A tracked snow plough lifts its blade with an actuator that is anchored in the middle of the chassis front. This part ties the two side plates together there and carries the anchor.

- The side plates' inner faces are 593.2 mm apart.
- Datum: the plates' front edge and lower edge. A folded rail closes the space 44.6 mm above the lower edge. Two lengthwise tubes end 31.75 mm behind the front edge and are joined to this part.
- Two anchor lugs stand 15 mm either side of the middle. Their pin lies 29 mm ahead of the front edge and 11 mm above the lower edge.
- The actuator pulls with up to 3,000 N, forward and 33° downward.
- Wet, with road salt.
- 500 a year.

The pull bends this part in two directions at once: 2,505 N forward and 1,650 N down, in the middle of a 593 mm span. A closed tube suits that, and it also takes the twist from a pin that lies ahead of it.

I use S235 rectangular tube, 31.75 mm deep and 38.1 mm high with a 2 mm wall. With ends free to turn, the moments are 352 and 232 N m, and the corner stress is 352/2.58 + 232/2.87 = 217 MPa. That is just below the 235 MPa yield; the welded ends lower it. A 31.75 mm square tube of the same wall would reach 263 MPa, so the extra height is needed, and it fits under the rail.

The depth brings the front face level with the plates' edges and the back against the lengthwise tubes. The piece is sawn square to 593.2 mm, has no holes, and is powder coated after welding.

CAD program (FreeCAD, mm):

```python
"""Front cross tube.

x runs from the left side plate's inner face to the right one's, y points forward and z up.
The origin is on the tube's centre line, 15.9 mm behind the plates' front edge and 21 mm above their lower edge.
"""

import FreeCAD as App
import Part
from FreeCAD import Vector

PLATE_T = 3.42
TUBE, TUBE_WALL, TUBE_R = 31.75, 2, 3
HALF = 300  # outer face of the frame
FRONT_TUBE_H = 38.1
CROSS_L = 2 * (HALF - PLATE_T)
length = CROSS_L
height = FRONT_TUBE_H
width = TUBE


def rounded_bar(width, height, radius):
    """Bar along x, centred on the x axis, with its long edges rounded."""
    bar = Part.makeBox(length, width, height, Vector(0, -width / 2, -height / 2))
    long_edges = [e for e in bar.Edges if abs(e.BoundBox.XLength - length) < 0.01]
    return bar.makeFillet(radius, long_edges)


outer = rounded_bar(width, height, TUBE_R)
inner = rounded_bar(width - 2 * TUBE_WALL, height - 2 * TUBE_WALL, TUBE_R - TUBE_WALL)
tube = outer.cut(inner)

result = tube
Part.show(result)
```
